An excavator's undercarriage has a hollow welded centre body, and this part closes its top and joins it to the two track frames; 100 are needed a year, for work in mud. Measured from the swing axis and the ground, a bearing drum of 1,574 mm outer diameter stands on it at 1,000 mm height, the frames' tops lie at 725 mm, from 1,249 mm outward on each side and flat from 1,329 mm, and cross walls 25 mm thick stand under it at 455 and 895 mm fore and aft. A rotary union of 206 mm diameter hangs through its middle on four M16 screws at 135 mm radius, and when the machine is about to tip, one track, 1,445 mm out, carries all 545 kN, with the body's bottom plate 346 mm below at 810 mm from the axis.

The plate has to be flat under the drum and 250 mm lower at the frames, so I bend one piece of 25 mm S355 down at about 39 degrees on each side and flat again. The bends start about 70 mm outside the drum, so its weld lies on flat plate. The ends lap the track frames by 251 mm, 171 mm of it on the flat.

Between the cross walls the plate would carry little, so I cut an 860 mm wide opening from each side, in to 810 mm from the axis. That leaves four arms, each 490 mm wide, and saves about 130 kg a side. The inner corners have 40 mm radii.

At the arms' root, 545 kN on a 635 mm lever gives 346 kN m. Over 346 mm of depth that is 1,000 kN, and on two arms of 490 × 25 mm about 41 MPa, even without the walls' help. The plate is thick enough to take the union's M16 threads directly, round a 210 mm hole.

The part in CadQuery (millimetres):

```python
"""Carbody roof."""

import math
import cadquery as cq

GAUGE = 2890
LINK_HALF = 124.5 / 2
UPPER_RUN = 1020
CARRIER_D = 150
CARRIER_Z = UPPER_RUN - LINK_HALF - CARRIER_D / 2
BLOCK_H = 128
SOLE_T = 30
FRAME_TOP = CARRIER_Z - BLOCK_H - SOLE_T
BODY_HALF, LEG_X, BODY_T, BODY_TOP = 920, (455, 895), 25, 1000
BODY_ROOF = [(900, BODY_TOP, 125), (1210, FRAME_TOP + BODY_T, 100), (1500, FRAME_TOP + BODY_T)]  # (y, z, radius), mirrored
SWIVEL_D = 210
SWIVEL_BOLT_R = 135
SIDES = (-1, 1)

# Underside of the folded sheet, with concentric bends
(y0, z0, r0), (y1, z1, r1), (y2, z2) = BODY_ROOF
slope = math.atan2(z0 - z1, y1 - y0)
shift = BODY_T * math.tan(slope / 2)
underside = [(y0 - shift, z0 - BODY_T, r0 - BODY_T), (y1 - shift, z1 - BODY_T, r1 + BODY_T), (y2, z2 - BODY_T)]

half = [c[:2] for c in BODY_ROOF + underside[::-1]]
top, under = half[:3], half[3:]
section = [(-y, z) for y, z in top[::-1]] + top + under + [(-y, z) for y, z in under[::-1]]

roof = cq.Workplane("YZ").polyline(section).close().extrude(BODY_HALF, both=True)
for y, z, r in BODY_ROOF[:2] + underside[:2]:
    for s in SIDES:
        roof = roof.edges(cq.selectors.NearestToPointSelector((0, s * y, z))).fillet(r)

gap = LEG_X[0] - BODY_T
windows = (
    cq.Workplane("XY")
    .pushPoints([(0, s * (810 + GAUGE) / 2) for s in SIDES])
    .rect(2 * gap, GAUGE - 810)
    .extrude(2 * BODY_TOP)
    .edges("|Z")
    .fillet(40)
)

roof = (
    roof.cut(windows)
    .faces(">Z")
    .workplane(origin=(0, 0, BODY_TOP))
    .hole(SWIVEL_D)
    .faces(">Z")
    .workplane(origin=(0, 0, BODY_TOP))
    .polarArray(SWIVEL_BOLT_R, 45, 360, 4)
    .hole(16)
)

result = roof
```
